- Carries a foot pedal outside a sealed housing and turns a small switch arm inside it, through 6.5°.
- Datum: middle of the shaft, y along it; mm.
- Bearings, each side: reamed 6 mm bore in aluminium from y 30.4 to 34, then a greased O-ring 6 × 1.2, then a plastic bush, bore 6, out to y 40.4.
- Pedal ears: y 41 to 50, each held by an M3 screw square to the axis at y ±45.5.
- Arm: 15 wide, centred at y −3.75, seated flat 1.8 above the axis by M3 screws at y −7.5 and 0.
- Assembly: pushed in endwise from the +y side, through both O-rings.
- Load: 330 N across the shaft, shared by the ears; 3 N at the arm.
- Wet outside the seals.
- 30,000 a year.

Four tapped cross holes in a plain bar suggest free-cutting steel, 11SMnPb30, zinc plated against the wet. One diameter throughout lets it be ground centreless, to 5.95 mm for the 6 mm bores. At 99 mm long it ends inside the ears' outer faces.

Strength suffices, but narrowly if the plastic bushes give way and the aluminium bores carry everything. These are too short to clamp the shaft, so the bending runs on undiminished to the arm's flat. There a screw hole leaves a section modulus of 5.0 mm³, against 20.7 for the full bar: 165 N × 11.5 mm / 5.0 mm³ = 380 MPa. Cold-drawn bar of this size yields at about 440 MPa.

Assembly shapes the details, since the leading end, the arm's flat and three of the four holes pass at least one greased O-ring. The ends taper at 20° over 1.5 mm. The arm's flat, 17 mm long, runs out in 30° ramps, and the mouths of the holes are countersunk to the same slope. Only the lower mouth at y +45.5 is left sharp; it passes no ring, as long as the −y end goes in first. A square-ended flat or a sharp hole would cut the rings.

CAD program (CadQuery, mm):

```python
"""Shaft."""

from math import radians, tan
import cadquery as cq

DRAFT = 1.5
BORE = 6
SHAFT_D, SHAFT_L = BORE - 0.05, 99
NOSE_L, NOSE_ANGLE, RAMP = 1.5, 20, 30  # lead-ins for the seals: at the shaft's ends, and at its flat and the mouths of its holes
FLAT, FLAT_L, MOUTH_Z = 1.8, 17, 2.4  # the arm's flat, and where the holes' mouths begin, so far from the axis
EAR_IN = 41
EAR_OUT = 50
EAR_Y = (EAR_IN + EAR_OUT) / 2
SWITCH_T = 17.5
BRACKET_Y = -13
INSULATOR_T = 0.5
SWITCH_Y = BRACKET_Y + INSULATOR_T + SWITCH_T / 2
ARM_SCREW_PITCH = 7.5
ARM_SCREWS = [SWITCH_Y + s * ARM_SCREW_PITCH / 2 for s in (-1, 1)]
SHAFT_HOLES = (-EAR_Y, *ARM_SCREWS, EAR_Y)


def lean(height, angle=DRAFT):
    return height * tan(radians(angle))


def mirrored(half):
    """A closed outline from its half on the +y side."""
    return [(x, -y) for x, y in half] + half[::-1]


r, half, rise = SHAFT_D / 2, SHAFT_L / 2, 1.5
tip, run = r - lean(NOSE_L, NOSE_ANGLE), rise / tan(radians(RAMP))

shaft = (
    cq.Workplane("XY")
    .polyline(mirrored([(0, half), (tip, half), (r, half - NOSE_L)]))
    .close()
    .revolve(360, (0, 0, 0), (0, 1, 0))
)

flat = (
    cq.Workplane("YZ", origin=(0, SWITCH_Y, FLAT))
    .polyline([
        (-FLAT_L / 2, 0),
        (FLAT_L / 2, 0),
        (FLAT_L / 2 + run, rise),
        (-FLAT_L / 2 - run, rise),
    ])
    .close()
    .extrude(r, both=True)
)
shaft = shaft.cut(flat)

# each hole is turned with its mouths; the one at +EAR_Y has a mouth only on top
top = [(1.5, MOUTH_Z), (1.5 + run, MOUTH_Z + rise), (0, MOUTH_Z + rise)]
flared = [(0, -MOUTH_Z - rise), (1.5 + run, -MOUTH_Z - rise), (1.5, -MOUTH_Z)]
straight = [(0, -BORE / 2), (1.5, -BORE / 2)]
for y in SHAFT_HOLES:
    bottom = straight if y == EAR_Y else flared
    hole = (
        cq.Workplane("XZ", origin=(0, y, 0))
        .polyline(bottom + top)
        .close()
        .revolve(360, (0, 0, 0), (0, 1, 0))
    )
    shaft = shaft.cut(hole)

result = shaft
```
